Eight flat LED boards in a surgical lamp head, about 10 W each, need a common support that aims them, draws off their heat and holds the head's rim to its middle; 600 a year. The boards are 45 degree sectors from 74 to 288 mm radius, must each lean 7 degrees toward the axis, and are held by 2.9 mm screws from behind at 121 mm on the midline and at 238 mm, 36 mm either side, with a cable entering at 176 mm. Eight M4 posts at 304 mm radius, one on each midline and tied together by a stiff rim, end in one plane; 28 mm behind it the support's middle is clamped between a 50 mm handle spigot and a flat beam by four M5 screws on a 36 mm circle, and someone may pull on the rim, at 350 mm radius, with 100 N.

A dished casting would need a large pattern and eight milled faces. One laser-cut sheet with eight petals, each folded on straight lines, gives flat faces directly. It is 5052-H32 aluminium, which folds well and conducts heat, 4 mm thick.

The middle stays flat out to 62 mm radius, where each petal folds forward 7 degrees. Slits 4 mm wide separate the petals and start at 58 mm, just inside the folds, so neighbours don't tear each other. At 290 mm a 40 mm wide foot folds back level to sit squarely on its post.

The rim shares a 100 N pull, and the worst foot gets about 100/8 + 100 x 350/(4 x 304) = 41 N. Over 242 mm to the fold, where the petal is 47 mm wide, that is about 80 MPa, less than half of yield. Close to the spigot it is higher, so that needs a pull test.

Each petal also has three screw holes and a cable slot.

The part in CadQuery (millimetres):

```python
"""Carrier.

The origin is on the head's axis at the front face of its rim, 31.5 mm in front of the plane in which the posts end; +z points forward.
"""

from math import cos, radians, sin, tan
import cadquery as cq

HEAD_R = 350
FACE_R = 290
SKIN = 1.5
SECTORS, DISH = 8, 7
HANDLE_CIRCLE = 36
CARRIER_T, CARRIER_BEND, ROOT_R, PETAL_R, SLIT = 4, 8, 62, 286, 4
TAB_R, TAB_END, TAB_W, TAB_HOLE, POST_R, POST_H = 290, 316, 40, 5, 304, 30  # the carrier's feet
MASK_SCREWS, MASK_HOLE, WIRE_AT, WIRE_HOLE = [(121, 0), (238, -36), (238, 36)], 4, (176, 0), (12, 22)
APEX_Z = -SKIN - POST_H - TAB_R * tan(radians(DISH))
ROOT_Z = APEX_Z + ROOT_R * tan(radians(DISH))
SECTOR = cq.Plane(
    origin=(0, 0, APEX_Z),
    xDir=(cos(radians(DISH)), 0, sin(radians(DISH))),
    normal=(-sin(radians(DISH)), 0, cos(radians(DISH))),
)
SECTOR_TURNS = [(k + 0.5) * 360 / SECTORS for k in range(SECTORS)]
CLEAR = {3: 3.4, 4: 4.5, 5: 5.5, 6: 6.6}  # clearance holes, ISO 273


def bent_sheet():
    """The sheet with its two bends, before it is cut to the plan."""
    tab_z = -SKIN - POST_H
    shift = CARRIER_T * tan(radians(DISH / 2))  # from a bend's upper corner to its lower one
    tab_top, tab_under = (TAB_R, tab_z), (TAB_R + shift, tab_z - CARRIER_T)
    root_top, root_under = (ROOT_R, ROOT_Z), (ROOT_R + shift, ROOT_Z - CARRIER_T)
    sheet = (
        cq.Workplane("XZ")
        .polyline([
            (TAB_END, tab_z), tab_top, root_top, (0, ROOT_Z),
            (0, ROOT_Z - CARRIER_T), root_under, tab_under, (TAB_END, tab_z - CARRIER_T),
        ])
        .close()
        .extrude(FACE_R, both=True)
    )
    for (x, z), radius in [
        (tab_top, CARRIER_BEND),
        (tab_under, CARRIER_BEND - CARRIER_T),
        (root_top, CARRIER_BEND),
        (root_under, CARRIER_BEND + CARRIER_T),
    ]:
        sheet = sheet.edges("|Y").edges(cq.selectors.NearestToPointSelector((x, 0, z))).fillet(radius)
    return sheet


def carrier_plan():
    """One eighth of the carrier, seen from the front."""
    half = radians(180 / SECTORS)
    slits = (
        cq.Workplane("XY")
        .polarArray(ROOT_R + HEAD_R / 2 - 4, -180 / SECTORS, 360 / SECTORS, 2)
        .slot2D(HEAD_R, SLIT)
        .extrude(-100)
    )
    return (
        cq.Workplane("XY")
        .polyline([
            (0, 0), (PETAL_R, -PETAL_R * tan(half)), (PETAL_R, -TAB_W / 2), (TAB_END, -TAB_W / 2),
            (TAB_END, TAB_W / 2), (PETAL_R, TAB_W / 2), (PETAL_R, PETAL_R * tan(half)),
        ])
        .close()
        .extrude(-100)
        .cut(slits)
    )


mask_holes = cq.Workplane(SECTOR).pushPoints(MASK_SCREWS).circle(MASK_HOLE / 2).extrude(-6)
tab_hole = cq.Workplane("XY").center(POST_R, 0).circle(TAB_HOLE / 2).extrude(-50)
wire_hole = cq.Workplane(SECTOR).center(*WIRE_AT).slot2D(WIRE_HOLE[1], WIRE_HOLE[0], 90).extrude(5, both=True)
petal = bent_sheet().intersect(carrier_plan()).cut(mask_holes).cut(tab_hole).cut(wire_hole)

petals = [petal.rotate((0, 0, 0), (0, 0, 1), turn) for turn in SECTOR_TURNS]
part = petals[0]
for other in petals[1:]:
    part = part.union(other)

handle_holes = (
    cq.Workplane("XY")
    .polarArray(HANDLE_CIRCLE / 2, 45, 360, 4)
    .circle(CLEAR[5] / 2)
    .extrude(-100)
)
result = part.cut(handle_holes)
```
